- Binds two nose plates to the tip of a folded boom box, so that they can't spread or lean when the head twists them.
- Datum: the top of the box's back, on the centre plane.
- Box outside: 140 mm wide, 210 mm high, lower corners chamfered by 28.6 mm, bends of 14 mm outside radius. Being folded and welded, it strays by about a millimetre.
- Nose plates: 15 mm thick, flat on the box's sides, from 16 to 166 mm below the datum. They pass through this piece.
- A bent bracket, 88 mm wide and 6 mm thick, stands on its top edge, 30 mm above the datum, and carries a 4 kg valve block.
- Twist from a pane held to one side: about 1.9 kN·m.
- Painted, outdoors. One per machine, 40 a year.

A closed ring holds both plates at once, so this is a single frame, laser cut from 12 mm S355 and slid over the box before welding.

The folded box decides the opening. The ring sits tight on the back, which sets its height, and leaves 1.5 mm at the sides and belly. The box's scatter goes into that gap and the weld fills it. Two side notches let the nose plates through, with their lower edges resting on the notch and 1.5 mm left outside and above.

Outside, the ring is 200 mm wide and 266 mm high. It leaves 30 mm above the back, where the valve bracket stands, 24.5 mm under the belly and 13.5 mm beside each nose plate, the narrowest place. The lower corners are cut off by 44 mm to follow the box's chamfers, and all outer corners have a 15 mm radius. The outer edges are broken by 0.3 mm.

The part in CadQuery (millimetres):

```python
"""Nose collar. The origin is at the middle of its top edge, 30 mm above the datum on the box's back; y points up and z along the boom."""

from math import radians, sqrt, tan
import cadquery as cq

EDGE_BREAK = 0.3  # blanks for paint are brushed until their cut edges are broken so far; it is drawn on the edges that a hand meets
BOX_GAP = 1.5  # collars and end plates sit on a folded box's back; at its sides and belly the weld fills this gap
OUTER = (100, 0, -280, 42, 8, 12)
SLIDING_WALL, SLIDING_BEND, GAP, BELLY_GAP = 6, 8, 8, 18
COLLAR_T = 12
DARK_COLLAR = (100, 0, -266, 44)
NOSE_T = 15
NOSE_N = (-196, -46)


def both_sides(points):
    """A half outline with its mirror image across u = 0."""
    return [*points, *((-u, v) for u, v in reversed(points))]


def nested(section, belly_gap):
    """The boom section that slides in this one. Its chamfers have the same gap as its belly."""
    half, top, bottom, cham, t, _ = section
    side, low = t + GAP, t + belly_gap
    return half - side, top - side, bottom + low, cham - side + (sqrt(2) - 1) * low, SLIDING_WALL, SLIDING_BEND


MIDDLE = nested(OUTER, BELLY_GAP)
INNER = nested(MIDDLE, GAP)


def section_corners(half, top, bottom, cham, grow=0.0):
    """The corners of a boom section, grown all round."""
    lean = grow * tan(radians(22.5))
    return both_sides([(half + grow, top + grow), (half + grow, bottom + cham - lean), (half - cham + lean, bottom - grow)])


half, top, bottom, cham, t, radius = INNER

collar = (
    cq.Workplane("XY")
    .polyline(section_corners(*DARK_COLLAR))
    .close()
    .extrude(COLLAR_T)
    .edges("|Z")
    .fillet(15)
    .faces("|Z")
    .edges()
    .chamfer(EDGE_BREAK)
)

box_opening = (
    cq.Workplane("XY")
    .polyline(section_corners(half, top - BOX_GAP, bottom, cham, BOX_GAP))
    .close()
    .extrude(COLLAR_T)
    .edges("|Z")
    .fillet(t + radius + BOX_GAP)
)

plate_opening = (
    cq.Workplane("XY")
    .polyline(both_sides([(half + NOSE_T + BOX_GAP, NOSE_N[0]), (half + NOSE_T + BOX_GAP, NOSE_N[1] + BOX_GAP)]))
    .close()
    .extrude(COLLAR_T)
)

result = collar.cut(box_opening).cut(plate_opening)
```
